The lid of a blotter needs a front and a rear wall, one piece each, 600 a year in all. They keep fingers away from the electrodes and are what the user grips to lift the lid, which weighs 16 N.

The lid's top panel is acrylic, 290 mm wide, with 3 mm corner radii. Round its underside runs a step 6 mm wide and 1 mm deep, where your piece is joined. Two side walls, 278 mm long and 6 mm thick, butt between your pieces.

In use the panel's underside sits anywhere from 30 to 44 mm above the bench. The base's rim is 30 mm above the bench, and the walls must overlap it at every height but never touch the bench. Buffer with methanol splashes them.

The wall is a strip of cast acrylic, because it has to be cemented to an acrylic panel and match its looks. It is milled to size, since the cemented faces must fit closely, and polished. Then, before it is cemented, it is annealed at 80 °C: milling and polishing leave stress in acrylic, and where there is stress both the cement and the methanol in the buffer craze it.

The height is 30 mm. With 1 mm of it in the panel's step, the wall hangs 29 mm below the underside. At the lowest position it clears the bench by 1 mm; at the highest its edge is 15 mm above the bench and still overlaps the rim by 15 mm.

The thickness of 6 mm fills the step, whose shoulder locates the inner face while the cement sets. The strip runs the panel's full 290 mm and covers the ends of the side walls. Its two outer end edges are rounded to 3 mm, which continues the panel's corners downwards and is kinder to the hands.

The model, in build123d:

```python
"""Long skirt. Lies flat, outer face up; its ends form the lid's round corners."""

from build123d import *

LID_W, LID_R = 290, 3
SKIRT_H, SKIRT_T = 30, 6
ON_END = (Align.CENTER, Align.CENTER, Align.MIN)

with BuildPart() as strip:
    Box(LID_W, SKIRT_H, SKIRT_T, align=ON_END)
    fillet(strip.edges().filter_by(Axis.Y).group_by(Axis.Z)[-1], LID_R)

result = strip.part
```
